An elbow joint's end stop is a steel pin that may bend in a crash. The elbow is cast aluminium and must survive it, so something has to carry the pin in the casting.

Requirements, measured from the boss's face:
- The pin is 10 mm across and 40 mm long, is pressed in, and must stand out 20 mm.
- It bends for good at about 125 N m, and by some 25 degrees in a crash at full speed.
- The block that strikes it can touch from 5 mm above the face outwards.
- The boss is 38 mm across, with 29 mm of solid metal below the face. Its seat can be bored to suit, but must stay blind.
- The aluminium yields at about 170 MPa.
- Oil and coolant are about.
- One per robot, 800 a year.

Pressed straight into the aluminium, a 10 mm pin 20 mm deep would load it to over 340 MPa at 12.5 kN, twice its yield. A steel bush, 20 mm across and 25 mm long, spreads the load.

Its mouth is bored 14 mm wide for the first 5 mm, so the pin is free there. The shortest lever is then 5 + 5 = 10 mm, and the pin gives way at 125 / 0.010 = 12.5 kN. On the seat that makes 25 MPa from the push and 105 MPa from the tilt, 130 MPa at the edge, or 156 with a pin a fifth stronger.

A plain 14 mm mouth is too narrow for the whole bend. At about 19 of the 25 degrees the pin meets the rim, its lever drops to 5 mm, and the push can climb towards 25 kN, or 260 MPa on the seat. Bent by 25 degrees, the pin needs 2 x (5 tan 25° + 5 / cos 25°) = 15.7 mm at the face, so the outer 2.5 mm of the mouth flares from 14 to 16.5 mm. That is wider than the pin's urethane sleeve, 15 mm across, which therefore doesn't rest on the rim. Its bore is 0.5 mm tighter than the pin and holds it up; should it creep, the flare stops it within 1.5 mm.

Below the mouth, 15 mm of reamed hole grips the pin. A 4 mm vent runs on through the bottom and lets air out as the bush is pressed into its blind seat. The bush is 42CrMo4 at about 30 HRC, turned, drilled and reamed, then ground outside for the press fit and blackened.

The part in CadQuery (millimetres):

```python
"""Stop bush. It stands on z = 0; its mouth, at z = 25, lies flush with the boss's face."""

import math
import cadquery as cq

LEAD = 0.5  # lead-in chamfer of seats and spigots
TIGHT = 0.02

# Stop pin
J3_STOP_D = 10
J3_STOP_LENGTH = 40
J3_STOP_OUT = 20

# Stop bush
D = 20
LENGTH = 25
MOUTH = 14
FREE = 5
FLARE = 16.5
FLARE_L = 2.5
VENT = 4

# Stop pin hole: drilled 0.2 under size and 1 deeper, then reamed
pin_r = J3_STOP_D / 2
core = pin_r - 0.1
seat = LENGTH - FREE
reamed_end = seat - (J3_STOP_LENGTH - J3_STOP_OUT - FREE)
drill_end = reamed_end - 1
drill_tip = drill_end - core * math.tan(math.radians(20))

body = (
    cq.Workplane("XY")
    .circle((D + TIGHT) / 2)
    .extrude(LENGTH)
    .faces("<Z or >Z")
    .edges()
    .chamfer(LEAD)
)

# Stop pin hole, with room above it for the pin to bend
# The mouth's outer end widens, so that the pin clears the rim when it is bent by 25 degrees
cavity = (
    cq.Workplane("XZ")
    .polyline([
        (0, drill_tip),
        (core, drill_end),
        (core, reamed_end),
        (pin_r, reamed_end),
        (pin_r, seat),
        (MOUTH / 2, seat),
        (MOUTH / 2, LENGTH - FLARE_L),
        (FLARE / 2, LENGTH),
        (0, LENGTH),
    ])
    .close()
    .revolve(360, (0, 0, 0), (0, 1, 0))
)

vent = cq.Workplane("XY").workplane(offset=-0.5).circle(VENT / 2).extrude(seat + 0.5)

result = body.cut(cavity).cut(vent)
```
